On a gait trainer's right leg, the lower shank slides on a tongue to suit the patient. The sliding piece carries the lowest cuff.

Heights are below the knee axis at the shortest setting.
- Tongue: 27.6 mm fore and aft by 22.6 mm across, ending at 307. The bar above it ends at 152. Travel is 100 mm.
- On the outboard side: an index plunger M12x1 at 175; a stop screw M6 at 162, 8.5 mm behind the middle; the cuff's two M5 screws, at 308 (10 mm ahead of the middle) and at 286 (10 mm behind). The cuff's block covers 279 to 315.
- On the rear: a clamp handle M8 at 198.
- The cuff takes up to 230 N fore and aft at the longest setting, acting up to 145 mm inboard of the tongue's middle.
- It is handled daily and wiped clean. 100 a year.

A closed box guides the tongue on all four sides and has no joint to open. The sleeve is sawn from 6061 box section, extruded to order at 40 × 35 mm with 6 mm walls, so the only machining is drilling and tapping in a jig, and chamfering the sawn ends. Left as sawn, these would be sharp where hands pass daily, so their edges are broken by 0.5 mm, inside and out.

Its bore is 28 × 23 mm, which gives the tongue 0.4 mm of play until the rear handle clamps it. The 6 mm wall holds every thread directly, without welded bosses.

The length is 161 mm, from 155 to 316. That leaves 3 mm under the bar above and backs the whole cuff block below. At full travel 52 mm of tongue stays inside. The cuff's 230 N then acts 116 mm below the middle of that overlap: 27 N m, or about 880 N at the lower end, the cuff's own pull included, if the contact forces lie 35 mm apart. Over a 20 mm length the wall sees about 21 MPa.

The cuff also pulls up to 145 mm to the side, which twists the sleeve on the tongue with 33 N m. The tongue's edges then press on the inboard and outboard walls with about 1200 N each. Even if that force stood at mid-wall, where the plunger's hole leaves 40 of the 52 mm, it would add only 35 MPa. The 56 MPa in all is far below the 240 MPa at which 6061-T6 yields.

The part in OpenSCAD (millimetres):

```openscad
// Right shank sleeve.

$fn = 96;

BAR = 40;
SHANK_STOP_SCREW = [6, 10];
SHANK_W = 35;
SLEEVE_Y = [-316, -155];
SLEEVE_WALL = 6;
SHANK_PLUNGER = -175;
SHANK_CLAMP = -198;
SHANK_STOP = [-8.5, -162];
HANDLE_D = 8;
CUFF_Y_LOWER = -297;
CUFF_BLOCK_SCREWS = [[10, -11], [-10, 11]];
LEAD_IN = 0.5;

SLEEVE_BORE = [BAR - 2 * SLEEVE_WALL, SHANK_W - 2 * SLEEVE_WALL];
SLEEVE_L = SLEEVE_Y[1] - SLEEVE_Y[0];
CORNER_R = 2;
k = 1;
eps = 0.01;

module rounded_rectangle(size, r) {
    offset(r = r) square([size[0] - 2 * r, size[1] - 2 * r], center = true);
}

// Bar with its outer end edges chamfered
module bar() {
    hull() {
        linear_extrude(SLEEVE_L)
            rounded_rectangle([BAR - 2 * LEAD_IN, SHANK_W - 2 * LEAD_IN], CORNER_R - LEAD_IN);
        translate([0, 0, LEAD_IN])
            linear_extrude(SLEEVE_L - 2 * LEAD_IN)
                rounded_rectangle([BAR, SHANK_W], CORNER_R);
    }
}

// Flared mouth of the bore, opening towards -z at z = 0
module bore_lead_in() {
    flare = LEAD_IN + eps;
    mouth = [SLEEVE_BORE[0] + 2 * flare, SLEEVE_BORE[1] + 2 * flare];
    translate([0, 0, -eps])
        linear_extrude(flare, scale = [SLEEVE_BORE[0] / mouth[0], SLEEVE_BORE[1] / mouth[1]])
            square(mouth, center = true);
}

module bore() {
    translate([0, 0, -eps])
        linear_extrude(SLEEVE_L + 2 * eps)
            square(SLEEVE_BORE, center = true);
    bore_lead_in();
    translate([0, 0, SLEEVE_L]) mirror([0, 0, 1]) bore_lead_in();
}

// Hole going down from a face at z = 0
module drill(d, depth) {
    translate([0, 0, -depth - eps]) cylinder(d = d, h = depth + 2 * eps);
}

// Place on the shank's broad face, with z pointing out of the work
module on_face(x, y) {
    translate([x, y, k * SHANK_W / 2]) rotate([90 - 90 * k, 0, 0]) children();
}

difference() {
    translate([0, SLEEVE_Y[1], 0])
        rotate([90, 0, 0])
            difference() {
                bar();
                bore();  // the sawn ends are chamfered, inside and out
            }

    on_face(0, SHANK_PLUNGER) drill(12, SLEEVE_WALL);  // M12x1

    for (p = CUFF_BLOCK_SCREWS)
        on_face(p[0], CUFF_Y_LOWER + k * p[1]) drill(5, SLEEVE_WALL);

    on_face(SHANK_STOP[0], SHANK_STOP[1]) drill(SHANK_STOP_SCREW[0], SLEEVE_WALL);

    translate([-BAR / 2, SHANK_CLAMP, 0])
        rotate([0, -90, 0])
            drill(HANDLE_D, SLEEVE_WALL);
}
```
